- Braces an upright gripper jaw against the horizontal beam it hangs from. Two per jaw, two jaws per robot, 240 a year.
- Datum: the corner where the jaw's back meets the beam's underside. The jaw is a 10 mm plate, the beam 18 mm, both aluminium, at right angles.
- The beam reaches 74 out from the jaw's back.
- From 112 down, the jaw's back is needed for other fittings.
- The carton pushes the jaw outward with 980 N, 272 below the beam. Each brace takes half.
- The jaw's front carries a rubber pad, so nothing may stand out there. Jaws are exchanged when cartons change.

Jaws are exchanged, so the brace is screwed to both plates. I laser-cut it from 15 mm 6061-T6, thick enough to take M6 threads in its edges. Screws then come straight through jaw and beam, with sunk heads in the jaw's front, and no angle brackets are needed.

It reaches 62 out under the beam and 110 down the jaw, which stops 2 short of the other fittings. The outer edge slopes to 18 at the bottom, where little bending is left.

Half the push gives 490 N x 272 mm = 133 N m at the beam. The section there is 15 x 62, so the stress is only 14 MPa. The screws decide the size: the two in the top edge lie 16 and 46 from the jaw, and as the brace pries about its outer end the inner one is pulled with 2.6 kN. Its thread is 15 deep. The two in the jaw's edge, at 35 and 75 down, are loaded less.

CAD program (CadQuery, mm):

```python
"""Jaw gusset."""

import cadquery as cq

PITCH = {3: 0.5, 4: 0.7, 5: 0.8, 6: 1, 8: 1.25, 10: 1.5, 12: 1.75, 16: 2, 20: 2.5}
GUSSET_W = 62
GUSSET_H = 110
GUSSET_T = 15
GUSSET_DOWN = (35, 75)
GUSSET_OUT = (16, 46)


def tap(body, face, spots, m, depth):
    """A blind thread, with its core drilled three pitches deeper."""
    return (
        body.copyWorkplane(cq.Workplane(face))
        .pushPoints(spots)
        .hole(m, depth)
        .pushPoints(spots)
        .hole(round(m - PITCH[m] + 0.01, 1), depth + 3 * PITCH[m])
    )


gusset = (
    cq.Workplane("XY")
    .polyline([(0, 0), (GUSSET_W, 0), (GUSSET_W, -22), (18, -GUSSET_H), (0, -GUSSET_H)])
    .close()
    .extrude(GUSSET_T / 2, both=True)
)
gusset = tap(gusset, cq.Plane((0, 0, 0), (1, 0, 0), (0, 1, 0)), [(x, 0) for x in GUSSET_OUT], 6, 15)
gusset = tap(gusset, cq.Plane((0, 0, 0), (0, -1, 0), (-1, 0, 0)), [(x, 0) for x in GUSSET_DOWN], 6, 17)

result = gusset
```
